We need the neck between a robot's forearm housing and its wrist. Measure from the rear joint face; the front joint face is at 400 mm.

At the rear, the housing offers a 186 mm seat, 6 mm deep, and sixteen M8 threads on a 214 mm circle. At the front comes the wrist's ring, 234 mm outside with a 188 mm bore. Its sixteen M8 screws arrive from the wrist side, also on 214 mm, and are turned by 11.25° against the rear ones. A 56 mm drive tube spins along the axis and is already in place when the neck is bolted on, so the rear screws have to be worked from outside. An end-stop crash bends the neck with an estimated 9 kN m, and the wrist twists it with up to 1.8 kN m. Every kilogram here loads the elbow. Annual need: 300.

Bending and twist together call for a round tube, and the elbow wants it light: A356, sand-cast lying round a core, with both ends turned.

The bore is 164 mm throughout. The rear flange is 230 mm across and 14 mm thick, with sixteen 9 mm holes. Ahead of it the skin draws in to 190 mm. The screw heads' inner edge lies at a radius of 100.5 mm and the skin at 95, so a key fits alongside. This neck has a 13 mm wall and is the tube's weakest section: 9 kN m stresses it to 30 MPa. The flange bears more. Its hardest-pulled screw takes 4 × 9 / (16 × 0.214) = 10.5 kN, 12 mm outside the skin. Reckoned as a cantilever, 37 mm wide for each screw and 14 mm thick, the flange's root sees about 103 MPa. That calls for temper T6, which yields at about 165 MPa.

Further on the tube grows to 202 mm, then flares to 234 at the front, where solid metal takes sixteen M8 threads 19 mm deep. Spigots 5 mm long centre both ends, 0.04 mm smaller than their seats. Large blends join the steps along the skin, which helps the metal to flow and spreads stress. The corner between the rear flange and the skin, where the flange bends hardest, has a 4 mm radius. By the handbook's curves for a stepped bar, the stress there peaks at about 1.4 × 103 = 144 MPa, below yield; a sharp corner would more than double the 103 MPa and pass it. The screw heads leave 5.5 mm for the radius, so 1.5 mm stays free.

CAD program (build123d, mm):

```python
"""Forearm extension."""

import math
from collections import namedtuple
from functools import cache
from build123d import *

WORLD = Location()
X = Vector(1, 0, 0)
Z = Vector(0, 0, 1)
LEAD_IN = 0.5  # chamfer on seats and shaft ends
PITCH = {3: 0.5, 4: 0.7, 5: 0.8, 6: 1, 8: 1.25, 10: 1.5, 12: 1.75, 16: 2, 20: 2.5, 24: 3}
CLEARANCE = {3: 3.4, 4: 4.5, 5: 5.5, 6: 6.6, 8: 9, 10: 11, 12: 13.5, 16: 17.5, 24: 26}
SPIGOT_PLAY = 0.04  # seats are H7, and the play comes off the spigot
Holes = namedtuple("Holes", "at way d depth pitch through reamed", defaults=(0, False, False))


def place(at, way, x_dir=None):
    """A place whose z axis points along way."""
    return Plane(at, x_dir or (Z if abs(Vector(way).normalized().X) > 0.99 else X - Vector(way) * (X.dot(way) / way.dot(way))), way).location


def point(frame, *xyz):
    return (frame * Pos(*xyz)).position


def heading(frame, way=Z):
    return point(frame, way) - frame.position


def polar(r, angle, z=0):
    return Vector(r * math.cos(math.radians(angle)), r * math.sin(math.radians(angle)), z)


def ring(frame, pcd, count, z=0, start=0):
    return [point(frame, polar(pcd / 2, start + 360 * k / count, z)) for k in range(count)]


def tapped(at, way, m, depth, through=False):
    return Holes([Vector(p) for p in at], way, m, depth, PITCH[m], through)


def clear(at, way, m, depth):
    return Holes([Vector(p) for p in at], way, CLEARANCE[m], depth, 0, True)


EXTENSION_L = 400
SEAM_R = 115
SEAM_PCD = 214
SEAM_BOLTS = 16
SEAM_SPIGOT = 186
ROOT_R = 117
ROOT_BORE = 188
SEAM_T = 14
ROOT_TURN = 180 / SEAM_BOLTS  # the wrist's screws lie between the seam's
EXTENSION_BORE = 82
EXTENSION_SKIN = [(95, SEAM_T), (95, 68), (101, 94), (101, 304), (ROOT_R, 348)]
EXTENSION_BLENDS = [4, 40, 40, 40, 20]  # the first, at the flange's root, stays clear of the screw heads
EXTENSION_HOLES = [clear(ring(WORLD, SEAM_PCD, SEAM_BOLTS, 0), -Z, 8, SEAM_T), tapped(ring(WORLD, SEAM_PCD, SEAM_BOLTS, EXTENSION_L, ROOT_TURN), Z, 8, 19)]


def outline(points, radii=0):
    """A polygon with rounded corners."""
    radii = radii if isinstance(radii, list) else [radii] * len(points)
    clockwise = sum((b[0] - a[0]) * (b[1] + a[1]) for a, b in zip(points, points[1:] + points[:1])) > 0
    with BuildSketch() as sketch:
        Polygon(*(points[::-1] if clockwise else points), align=None)
        for p, r in zip(points, radii):
            if r:
                fillet(sketch.vertices().sort_by_distance((*p, 0))[0], r)
    return sketch.sketch


def turned(profile, radii=0, at=WORLD, mode=Mode.ADD):
    """Revolves a list of (radius, z) about z."""
    revolve(at * (Plane.XZ * outline(profile, radii)), Axis(at.position, heading(at)), mode=mode)


def spun(profile):
    return Solid.revolve(Face(Wire.make_polygon([(r, 0, z) for r, z in profile])), 360, Axis.Z)


def drill_size(h):
    return round(h.d - h.pitch + 0.01, 1) if h.pitch else round(h.d - 0.3, 1) if h.reamed else h.d


def drill_depth(h):
    """How deep the drill goes at its full size."""
    return h.depth + (0.5 if h.through else 3 * h.pitch + h.reamed)


def rounded(length, width, r):
    with BuildSketch() as shape:
        SlotOverall(length, width) if 2 * r == width else RectangleRounded(length, width, r)
    return shape.sketch


def machine(bores=(), holes=(), pockets=()):
    """Takes the lands, seats, holes and pockets out of the part that is being built."""
    for p in pockets:
        extrude(p.at * rounded(p.length, p.width, p.r), p.depth, dir=-heading(p.at), mode=Mode.SUBTRACT, clean=False)
    for b in bores:
        r, c = b.d / 2, LEAD_IN * b.fit
        add(place(b.at, b.way) * spun([(0, -b.depth), (r, -b.depth), *([(r, -c)] if c else []), (r + c, 0), (0, 0)]), mode=Mode.SUBTRACT, clean=False)
    for h in holes:
        r, core, deep = h.d / 2, drill_size(h) / 2, drill_depth(h)
        tip = [(0, -deep), (r, -deep)] if h.through else [(0, -deep - 0.6 * core), (core, -deep), *([(core, -h.depth), (r, -h.depth)] if core < r else [])]
        add([place(p, h.way) * spun([*tip, (r, 0.5), (0, 0.5)]) for p in h.at], mode=Mode.SUBTRACT, clean=False)


REAR_SPIGOT_R, FRONT_SPIGOT_R = ((d - SPIGOT_PLAY) / 2 for d in (SEAM_SPIGOT, ROOT_BORE))
EXTENSION_ENDS = ([(EXTENSION_BORE, -5), (REAR_SPIGOT_R - LEAD_IN, -5), (REAR_SPIGOT_R, -4.5), (REAR_SPIGOT_R, 0), (SEAM_R - 1, 0), (SEAM_R, 1), (SEAM_R, SEAM_T)],
                  [(ROOT_R, EXTENSION_L - 1), (ROOT_R - 1, EXTENSION_L), (FRONT_SPIGOT_R, EXTENSION_L), (FRONT_SPIGOT_R, EXTENSION_L + 4.5), (FRONT_SPIGOT_R - LEAD_IN, EXTENSION_L + 5), (EXTENSION_BORE, EXTENSION_L + 5)])


@cache
def make_forearm_extension():
    rear, front = EXTENSION_ENDS
    with BuildPart() as extension:
        turned(rear + EXTENSION_SKIN + front, [0] * len(rear) + EXTENSION_BLENDS + [0] * len(front))
        machine(holes=EXTENSION_HOLES)
    return extension.part


result = make_forearm_extension()
```
